Inside the soft grip of a forearm crutch there has to be something rigid that carries the hand to the main tube. Design that.

The tube is upright, 22.2 mm outside with a 1.3 mm wall, in heat-treated aluminium that must not be heated. Datum: the tube's axis, at the height of the grip's axis. A 6.1 mm hole runs through the tube from side to side, 4 mm above the datum. No other holes are allowed.

The hand puts 1,110 N downward 50 mm forward of the datum. The soft grip is glued on from the front and ends 119.5 mm forward. From 22 mm forward it is at least 28 mm thick, and needs 3 mm of cover there. Nearer the tube you may use 35 mm of width, 20 mm above the datum and 28 mm below.

It gets wet. 60,000 a year.

With no heat allowed, the core must clamp by shape and one cross rivet. Die-cast aluminium A380, painted, forms the saddle, ears and hollow in one shot.

The saddle seats on the front of the tube and reaches 25 mm below the datum. Two ears, 29 mm over their faces, straddle the tube and take a 6 mm rivet in a 6.1 mm hole. The hand's moment of 55.5 N·m pulls on the rivet and presses the saddle's lower land, about 25 mm beneath it. That gives 2.2 kN, or 2.5 kN with the weight, shared by two ears 3.4 mm thick.

Forward of 22 mm the core is a round bar 20 mm across, ending at 113 mm. Its bore starts at 15.5 mm and narrows by 1 degree a side, so that the slide can draw. Where the bar meets the saddle the stress is 1,110 × 28 / 507 = 61 MPa.

Four grooves, 0.5 mm deep, hold the glue. The ears and rear face have 3 degrees of draft.

The model, in CadQuery:

```python
"""Handle core. The hand's weight pulls on the rivet and presses the saddle's lower end on the main tube."""

import math
import cadquery as cq

MAIN_D = 22.2
CORE_D, CORE_BORE, CORE_END, CORE_NOSE, FLARE_X, BELL_X = 20, 15.5, 113, 1, 22, 20
CAST_DRAFT, BORE_DRAFT = 3, 1  # on the die casting's short faces and in its bore
CAST_LEAN = math.tan(math.radians(CAST_DRAFT))
ROOT_ROWS = [(4.5, 17, -25, 29), (11, 17, -25, 26), (14, 15.5, -22, 24), (FLARE_X, CORE_D / 2, -CORE_D / 2, CORE_D)]  # the core's saddle: x, top, bottom, width
BELL_ROWS = [(5.5, 15, -22, 19), (11, 12, -17, 17.5), (BELL_X, CORE_BORE / 2, -CORE_BORE / 2, CORE_BORE)]  # its hollow
EAR_R, EAR_SPAN, EAR_L, EAR_ANGLE = 7.5, 29, 6, -35  # the ears that straddle the main tube and run down into the saddle
CROSS_HOLE = 6.1
CROSS_Z = 4
GLUE_GROOVES, GLUE_PITCH, GLUE_R, GLUE_DEPTH = 4, 15, 3, 0.5


def ovals(rows, ruled=False):
    """A body along x through upright ellipses."""
    body = cq.Workplane("YZ")
    for x, top, bottom, width in rows:
        plane = cq.Workplane("YZ", origin=(x, 0, (top + bottom) / 2))
        body = body.copyWorkplane(plane).ellipse((top - bottom) / 2, width / 2, rotation_angle=90)
    return body.loft(ruled=ruled)


def core_root():
    """The flared saddle and its ears, before they are hollowed."""
    rear = (  # draft on its rear face
        cq.Workplane("XY", origin=(ROOT_ROWS[0][0], 0, 0))
        .polyline([(0, 0), (CORE_D * CAST_LEAN, CORE_D), (-CORE_D, CORE_D), (-CORE_D, -CORE_D), (CORE_D * CAST_LEAN, -CORE_D)])
        .close()
        .extrude(2 * CORE_D, both=True)
    )
    ear = (
        cq.Workplane("XZ", origin=(0, EAR_SPAN / 2, 0))
        .transformed(offset=(0, CROSS_Z, 0), rotate=(0, 0, EAR_ANGLE))
        .center(EAR_L / 2, 0)
        .slot2D(EAR_L + 2 * EAR_R, 2 * EAR_R)
        .extrude(EAR_SPAN / 2, taper=-CAST_DRAFT)
    )
    return ovals(ROOT_ROWS, ruled=True).cut(rear).union(ear).union(ear.mirror("XZ"))


def core_hollow():
    """The seat for the main tube, the bell behind it and the bore."""
    r, mouth = MAIN_D / 2, MAIN_D / 2 + MAIN_D * CAST_LEAN
    seat = (
        cq.Workplane("XY")
        .moveTo(0, r)
        .threePointArc((r, 0), (0, -r))
        .lineTo(-MAIN_D, -mouth)
        .lineTo(-MAIN_D, mouth)
        .close()
        .extrude(2 * CORE_D, both=True)
    )
    bore = (
        cq.Workplane("YZ", origin=(BELL_X, 0, 0))
        .circle(CORE_BORE / 2)
        .extrude(CORE_END, taper=BORE_DRAFT)
    )
    return seat.union(ovals(BELL_ROWS, ruled=True)).union(bore)


drilled = True

r = CORE_D / 2
grooves = (
    cq.Workplane("XY")
    .pushPoints([(CORE_END - (i + 1) * GLUE_PITCH, r + GLUE_R - GLUE_DEPTH) for i in range(GLUE_GROOVES)])
    .circle(GLUE_R)
    .revolve(360, (0, 0, 0), (1, 0, 0))
)
core = (
    cq.Workplane("XY")
    .polyline([(FLARE_X, 0), (CORE_END, 0), (CORE_END - r * CAST_LEAN / 2, r - CORE_NOSE), (CORE_END - 3 * CORE_NOSE, r), (FLARE_X, r)])
    .close()
    .revolve(360, (0, 0, 0), (1, 0, 0))
    .cut(grooves)
    .union(core_root())
    .cut(core_hollow())
)
if drilled:
    core = core.cut(
        cq.Workplane("XZ", origin=(0, 0, CROSS_Z))
        .circle(CROSS_HOLE / 2)
        .extrude(EAR_SPAN, both=True)
    )

result = core
```
